Lower body cover of a quadcopter, used in rain; 2,000 a year. Datum: ground under the centre; x across, y astern, z up, mm.

- Upper cover: seam at z 110, half width 67 at y −50, flanks closing 1:15 astern, ends at y −106 and 100.
- Hexagon posts end at z 62.5: (±47, −25), (±44, 35); M3.
- Arm roots at (±67, ±78), 30° off x; ribs, up to 11.7 wide, cross the corners from z 89.5 up.
- Battery, 70.5 x 47.4 about z 62.4, enters from the tail.
- Payload bosses, 8.5, pass the belly at (±30, ±22.5), down to z 33.
- Camera mount passes the front: x ±30, z 82–113; x ±20, z 73–121.
- Chin: M4 at x ±11.5, z 42.5, y −86; leads at x ±32, z 41.5.
- Nose cover: screwed on at (0, −110, 68).
- Battery latch: M2.5 at x ±12, z 100.5, on the tail.
- Six M5 lead sockets face the arms at z 80.5.
- Cooling air leaves here.

Many openings and fixings in one weather cover point to a moulding. I use PA6-GF30, stiff enough for screw bosses, with 1.8 mm walls.

The shell goes on from below. Its corner notches, 13 wide, are therefore open at the top and slip past the arm ribs. A lip 2 high and 0.8 thick stands inside the upper cover's edge, so water running down stays outside. Sockets on the sloping lower sides take the ends of the hexagon posts, with wells for the screw heads.

The tail opening is 71.2 x 48.6, enough for the battery to slide. Six air slots above it, each 13 x 2.4, sit under hoods that project 2.8. The chin's bosses are 9 in diameter, and gussets brace the wall behind them against the screws' pull.

The sprue enters mid-belly. Drilling it out leaves an 8 mm drain. The belly's payload holes are 9.3, which leaves about 0.3 round each boss.

The part in CadQuery (millimetres):

```python
"""Lower shell."""

import math
import cadquery as cq

CORNERS = [(1, -1), (-1, -1), (-1, 1), (1, 1)]
ROOT_X, ROOT_Y, ARM_Z = 67, 78, 102
SWEEP = 30
WALL, DRAFT, DEEP_DRAFT = 1.8, 1, 0.6
NOSE_Y, WIDEST_Y, TAIL_Y = -106, -50, 100
BELLY_Z, SEAM_Z, ROOF_Z = 35, 110, 161
HALF_WIDTH = 67
TAPER = 1 / 15  # each flank draws in towards the tail
SECTION = [(38, 44), (73, 74), (73, 128.5), (43, ROOF_Z)]  # the octagon's chamfers at its widest, run on past the flank
PROFILE = [(-83, 44), (-108, 70), (-108, 133.5), (-86, ROOF_Z), (84, ROOF_Z), (102, 140), (102, 44)]  # the slopes of nose and tail, likewise
FACET, FACET_BEVEL = 14, 0.8  # the corner facets stand square to the arms, this far inside their roots; depth of the bevel round the front ones
BELLY_Y = -86
BELLY_H = 24
BELLY = [(44, BELLY_Y), (38, TAIL_Y + 2)]
SKID, SKID_Y = [(22, 0), (39, 3), (41.5, 0)], (-83, -61)  # under the front corner at +x: x, drop
BLISTER = [(51, 1, 48, -8, 18), (55.5, 0.4, 57, -8.5, 18.5), (62, 0, 60, -9, 19), (71, 0, 60.5, -10, 20)]  # z, share of the wall in z, x, from and to in y
BLISTER_SCREW, BLISTER_FACE, PANEL_PILOT = (58.8, 5, 59.4), (6.5, 0, -3), 1.8  # its place, the way it faces and its hole
LAP, SEAM_GAP = 2, 0.15  # step joint between the shells
OUTLET_X, OUTLET_Z, OUTLET_H, HOOD, DRAIN_D = (20, 33), (91, 97, 103), 2.4, 2.8, 8  # hooded air outlets in the upright tail, lower than any board; drain in the belly
AIR_SLOTS, AIR_SLOT_TOP, PORT_V, PORT_Z, PORT_D = (3, 7, 11), -37, 32, -37.5, 5  # in the front facets: across the arm, from the seam
SMALL_BOSS, LARGE_BOSS = (7, 3.5, 4), (9, 5, 5)  # diameter, hole and length, for M2.5 and M4 inserts
BOSS_PLAY = 0.8
LOOP_Z = -21.5
LOOP_V = 12
LEAD_SOCKET_HOLE = 5.3
BEZEL = [(28, 66), (34, 78), (34, 130)]
SILL_SCREW_Y, SILL_LUG, SILL_LUG_Z = -110, (3, -113), (67.9, 72.3)  # half width and end of the lug on the lower shell
CHIN_Z = 42.5
CHIN_SCREW_X = 11.5
SNOUT_LEAD_X, SNOUT_LEAD_Z, PLUG_WAY_D = 32, 41.5, 6.5  # holes that pass a lead with its plug
TILT_Z = 97
CRADLE = 18
TILT_MOTOR_T = 9
YOKE_IN = CRADLE + TILT_MOTOR_T
PLATE_T, FORK_H = 2, 25
LOWER_Z = ARM_Z - FORK_H / 2 - PLATE_T
POSTS = [(s * x, y) for s in (1, -1) for x, y in ((47, -25), (44, 35))]
POST_DOWN = 25
POST_SEAT = 1.5
PAYLOAD_INSERTS = [(sx * 30, sy * 22.5) for sx, sy in CORNERS]
PAYLOAD_BOSS = 8.5
CELL_D = 21.6
CELL_PITCH = 22.6
PACK_Z = 62.4
PACK_WALL = 1.3
CELL_PLAY = 0.3
PACK_HALF, PACK_H = CELL_PITCH + CELL_D / 2 + CELL_PLAY + PACK_WALL, CELL_PITCH + CELL_D + 2 * (CELL_PLAY + PACK_WALL)
DOOR_PLAY = 0.6
CATCH_SCREW_X = 12
CATCH_SCREW_Z = 100.5
NOTCH_PLAY = 0.5
FORK_NOTCH = (-6.5, 6.5)


def bore(d, start, end):
    """A round hole between two points."""
    way = cq.Vector(*end) - cq.Vector(*start)
    return cq.Solid.makeCylinder(d / 2, way.Length, cq.Vector(*start), way)


def drafted(d, start, end):
    """A round boss or hole that widens by the draft from start to end."""
    way = cq.Vector(*end) - cq.Vector(*start)
    return cq.Solid.makeCone(d / 2, d / 2 + way.Length * SLOPE, way.Length, cq.Vector(*start), way)


def pad(xs, ys, zs):
    """A block between three pairs of faces."""
    low, size = [min(v) for v in (xs, ys, zs)], [abs(b - a) for a, b in (xs, ys, zs)]
    return cq.Workplane("XY").box(*size, centered=False).translate(tuple(low))


def both(half):
    """A closed outline from its right half."""
    return [*half, *[(-x, y) for x, y in reversed(half)]]


def shrunk(points, inset):
    """An outline with each of its sides moved in by the inset."""
    corners = [cq.Vector(*p) for p in points]
    sides = list(zip(corners, corners[1:] + corners[:1]))
    up = cq.Vector(0, 0, math.copysign(1, sum(a.cross(b).z for a, b in sides)))
    inward = [up.cross((b - a).normalized()) for a, b in sides]
    moved = [p + (m + n) * (inset / (1 + m.dot(n))) for p, m, n in zip(corners, inward[-1:] + inward[:-1], inward)]
    return [(p.x, p.y) for p in moved]


def ring(axis, points, level):
    """The corners of an outline (y, z), (x, z) or (x, y) at a level on x, y or z."""
    return [{"x": (level, u, v), "y": (u, level, v), "z": (u, v, level)}[axis] for u, v in points]


def flat_loft(rings):
    """A flat-sided solid through outlines whose sides are parallel."""
    sides = [
        list(quad)
        for low, high in zip(rings, rings[1:])
        for quad in zip(low, low[1:] + low[:1], high[1:] + high[:1], high)
    ]
    faces = [
        cq.Face.makeFromWires(cq.Wire.makePolygon([cq.Vector(*p) for p in corners], close=True))
        for corners in [rings[0], *sides, rings[-1]]
    ]
    return cq.Workplane(obj=cq.Solid.makeSolid(cq.Shell.makeShell(faces)))


def prism(axis, points, ends):
    """An outline (y, z), (x, z) or (x, y) extruded along x, y or z."""
    plane, way = {"x": ("YZ", 1), "y": ("XZ", -1), "z": ("XY", 1)}[axis]
    return cq.Workplane(plane).workplane(offset=way * ends[0]).polyline(points).close().extrude(way * (ends[1] - ends[0]))


def tapered(axis, points, ends, slope=None):
    """A prism that narrows by the draft from its first end to its second."""
    lean = abs(ends[1] - ends[0]) * (slope or SLOPE)
    return flat_loft([ring(axis, points, ends[0]), ring(axis, shrunk(points, lean), ends[1])])


def oblong(us, vs):
    (u0, u1), (v0, v1) = sorted(us), sorted(vs)
    return [(u0, v0), (u1, v0), (u1, v1), (u0, v1)]


def span(half, middle=0):
    return middle - half, middle + half


def polar(radius, angle):
    return radius * math.cos(math.radians(angle)), radius * math.sin(math.radians(angle))


def facet_x(y, inside):
    """Half the width at y between lines that stand square to the arms, so far inside their roots."""
    c, s = polar(1, SWEEP)
    return ROOT_X + ((ROOT_Y - abs(y)) * s - inside) / c


def facing(at, way):
    """The place whose z points along way."""
    return cq.Location(cq.Plane(at, None, way))


HEADINGS = [math.degrees(math.atan2(sy * math.tan(math.radians(SWEEP)), sx)) for sx, sy in CORNERS]
HANDS = [sx * sy for sx, sy in CORNERS]  # 1: the rotor turns anticlockwise from above, and the nearer end of the body lies on the arm's +y side
ROOTS = [cq.Location((sx * ROOT_X, sy * ROOT_Y, ARM_Z), (0, 0, 1), a) for (sx, sy), a in zip(CORNERS, HEADINGS)]
SLOPE, DEEP_SLOPE = [math.tan(math.radians(a)) for a in (DRAFT, DEEP_DRAFT)]
LOWER_FACETS = [root * cq.Location((-FACET, 0, SEAM_Z - ARM_Z), (0, 1, 0), DRAFT) for root in ROOTS]
PORTS = [facet * facing((0, hand * PORT_V, PORT_Z), (1, 0, 0)) for facet, hand in zip(LOWER_FACETS[:2], HANDS)]
LEAD_SOCKETS = [LOWER_FACETS[k] * facing((0, v, ARM_Z + LOOP_Z - SEAM_Z), (1, 0, 0)) for k, v in ((0, 0), (1, 0), (2, 0), (3, 0), (1, -LOOP_V), (3, LOOP_V))]
BLISTER_SCREWS = [facing((s * BLISTER_SCREW[0], *BLISTER_SCREW[1:]), (s * BLISTER_FACE[0], *BLISTER_FACE[1:])) for s in (1, -1)]
BEZEL_BACK = NOSE_Y + 4  # where its section holds
SILL_SCREW = cq.Location((0, BEZEL_BACK, BEZEL[0][1]), (1, 0, 0), -DEEP_DRAFT) * cq.Location((0, SILL_SCREW_Y - BEZEL_BACK, 0), (1, 0, 0), 180)


def bevel_planes(body, heading):
    """Across the edges where a front facet meets the flank and its two chamfers."""
    way = cq.Vector(*polar(1, heading))
    faces = [(face, face.normalAt()) for face in body.faces().vals()]
    facets = [(face, normal) for face, normal in faces if normal.dot(way) > 0.99]
    sides = [(face, normal) for face, normal in faces if normal.x * way.x > 0.4 and abs(normal.y) < 0.1]
    planes = []
    for facet, facet_normal in facets:
        for side, side_normal in sides:
            normal = (facet_normal + side_normal).normalized()
            for edge in side.Edges():
                if any(edge.isSame(other) for other in facet.Edges()):
                    planes.append(cq.Plane(edge.Center() - normal * FACET_BEVEL, None, normal))
    return planes


def hull(inset=0):
    """The faceted body, or the room so far inside it."""
    flanks = [(HALF_WIDTH - TAPER * (y - WIDEST_Y), y) for y in (NOSE_Y, TAIL_Y)]
    facets = [(facet_x(y, FACET), y) for y in (-120, 0, 120)]
    plans = []
    for half in (flanks, facets):
        plan = shrunk(both(half), inset)
        plans.append(tapered("z", plan, (SEAM_Z, SEAM_Z + 80)).union(tapered("z", plan, (SEAM_Z, SEAM_Z - 80))))
    octagon = shrunk(both([(x + TAPER * (WIDEST_Y + 120), z) for x, z in SECTION]), inset)
    tail = [(x - math.copysign(TAPER * 240, x), z) for x, z in octagon]
    body = flat_loft([ring("y", octagon, -120), ring("y", tail, 120)])
    body = body.intersect(prism("x", shrunk(PROFILE, inset), (-80, 80)))
    for plan in plans:
        body = body.intersect(plan)
    for plane in [plane for heading in HEADINGS[:2] for plane in bevel_planes(body, heading)]:
        body = body.cut(cq.Workplane(plane).rect(400, 400).extrude(20))
    body = body.union(tapered("z", shrunk(both(BELLY), inset), (BELLY_Z + inset, BELLY_Z + inset + BELLY_H), -SLOPE))
    for plan in plans:
        body = body.intersect(plan)
    return body


def post_seat(shell, room, x, y, z, way):
    """The boss where a shell sits on the end of a post: a socket for the hexagon, a floor and a well for the screw."""
    boss = cq.Workplane(obj=drafted(9.6, (x, y, z - way * 3), (x, y, z + way * 30))).intersect(room)
    return (
        shell.union(boss)
        .cut(drafted(7, (x, y, z), (x, y, z - way * 8)))
        .cut(bore(3.4, (x, y, z), (x, y, z + way * POST_SEAT)))
        .cut(drafted(6.4, (x, y, z + way * POST_SEAT), (x, y, z + way * 30)))
    )


def insert_boss(shell, x, z, face, way, d, hole, length):
    """A boss on the outside of an end wall, for a heat-set insert; it also locates what is screwed to it."""
    return (
        shell.union(cq.Workplane(obj=drafted(d, (x, face + way * length, z), (x, face - way * 1.5, z))))
        .cut(bore(hole, (x, face + way * length, z), (x, face - way * 4, z)))
    )


def notch(place, across, start, end):
    """A cut through a corner facet, from its closed end at the height start; it widens by the draft towards end."""
    flare, (v0, v1) = SLOPE * abs(end - start), sorted(across)
    return prism("x", [(v0, start), (v1, start), (v1 + flare, end), (v0 - flare, end)], (-WALL - 1, 1)).val().moved(place)


def fork_notches():
    return [notch(facet, FORK_NOTCH, LOWER_Z + PLATE_T - NOTCH_PLAY - SEAM_Z, LAP + 1) for facet in LOWER_FACETS]


def air_slots():
    """Three in each front facet; they run out into the chamfer below."""
    return [notch(facet, (hand * v, hand * (v + 2.2)), AIR_SLOT_TOP, AIR_SLOT_TOP - 26) for facet, hand in zip(LOWER_FACETS[:2], HANDS) for v in AIR_SLOTS]


def gimbal_opening():
    front = (NOSE_Y - 1, NOSE_Y + WALL + 1)
    return pad((-YOKE_IN - 3, YOKE_IN + 3), front, (TILT_Z - 15, TILT_Z + 16)).union(pad((-20, 20), front, (TILT_Z - 24, TILT_Z + 24)))


def blister(side, inset):
    """A raised panel on the lower chamfer, or the hollow behind it."""
    return flat_loft([ring("z", shrunk(oblong((side * 40, side * x1), (y0, y1)), inset), z + lift * inset) for z, lift, x1, y0, y1 in BLISTER])


def blister_boss(side):
    """Takes the panel's screw"""
    x, y, z = BLISTER_SCREW
    boss = tapered("z", oblong((side * (x - 6.5), side * (x + 3)), span(2.1, y)), (z - 10, z + 4.5))
    return boss.intersect(blister(side, WALL / 2))


def gusset(x):
    """Braces the belly's front wall against the pull of a chin screw."""
    levels = ((BELLY_Z + WALL - 0.5, 0.7, BELLY_Y + 5.8), (CHIN_Z + 4.5, 0.5, BELLY_Y + WALL + 1))
    return flat_loft([ring("z", oblong(span(v, x), (BELLY_Y + 1, back)), z) for z, v, back in levels])


def outlet(shell, side, z):
    """A slot in the tail under a hood that sheds rain."""
    (left, right), face, top = sorted(side * x for x in OUTLET_X), TAIL_Y - SLOPE * (SEAM_Z - z), z + OUTLET_H
    hood = prism("x", [(face - 0.5, top), (face + HOOD, top), (face + HOOD, top + 0.8), (face - 0.5, top + 1.5)], (left - 1, right + 1))
    return shell.union(hood).cut(pad((left, right), (face - WALL - 1, face + 1), (z, top)))


def lower_moulding():
    lip = hull(WALL / 2 + 0.1).intersect(pad((-80, 80), (-160, 160), (SEAM_Z - 1, SEAM_Z + LAP)))
    shell = hull().cut(pad((-80, 80), (-160, 160), (SEAM_Z - SEAM_GAP, 200))).union(lip)
    for side in (1, -1):
        shell = shell.union(blister(side, 0))
    shell = shell.union(prism("y", [(x, BELLY_Z - drop) for x, drop in SKID], SKID_Y))
    shell = shell.cut(hull(WALL))
    for side in (1, -1):
        shell = shell.cut(blister(side, WALL))
    for side in (1, -1):
        shell = shell.union(blister_boss(side))
    shell = shell.cut(prism("y", [(x - 0.8, BELLY_Z + WALL - drop) for x, drop in SKID], (SKID_Y[0] + WALL, SKID_Y[1] - WALL)))
    shell = shell.cut(gimbal_opening())
    for opening in fork_notches() + air_slots():
        shell = shell.cut(opening)
    room = hull(WALL / 2)
    for x, y in POSTS:
        shell = post_seat(shell, room, x, y, LOWER_Z - POST_DOWN, -1)
    shell = shell.union(tapered("y", oblong(span(SILL_LUG[0]), SILL_LUG_Z), (NOSE_Y + 1.5, SILL_LUG[1]), DEEP_SLOPE))
    for side in (1, -1):
        shell = insert_boss(shell, side * CHIN_SCREW_X, CHIN_Z, BELLY_Y, -1, *LARGE_BOSS)
        shell = insert_boss(shell, side * CATCH_SCREW_X, CATCH_SCREW_Z, TAIL_Y, 1, *SMALL_BOSS)
        for x in (side * CHIN_SCREW_X - 3.3, side * CHIN_SCREW_X + 3.3):
            shell = shell.union(gusset(x))
        for z in OUTLET_Z:
            shell = outlet(shell, side, z)
        shell = shell.cut(bore(PLUG_WAY_D, (side * SNOUT_LEAD_X, BELLY_Y - 1, SNOUT_LEAD_Z), (side * SNOUT_LEAD_X, BELLY_Y + 3, SNOUT_LEAD_Z)))
    door = (  # battery door
        cq.Workplane("XZ", origin=(0, TAIL_Y + 1, PACK_Z))
        .rect(2 * (PACK_HALF + DOOR_PLAY), PACK_H + 2 * DOOR_PLAY)
        .extrude(6)
        .edges("|Y")
        .fillet(1)
    )
    shell = shell.cut(door)
    for x, y in PAYLOAD_INSERTS:
        shell = shell.cut(bore(PAYLOAD_BOSS + BOSS_PLAY, (x, y, BELLY_Z), (x, y, BELLY_Z + WALL)))
    return shell


shell = lower_moulding()
for d, depth, places in ((LEAD_SOCKET_HOLE, WALL + 1, LEAD_SOCKETS), (PORT_D, WALL + 1, PORTS), (PANEL_PILOT, 9, [*BLISTER_SCREWS, SILL_SCREW])):
    for place in places:
        shell = shell.cut(bore(d, (0, 0, -depth), (0, 0, 1)).moved(place))
shell = shell.cut(bore(DRAIN_D, (0, 0, BELLY_Z), (0, 0, BELLY_Z + WALL)))

result = shell
```
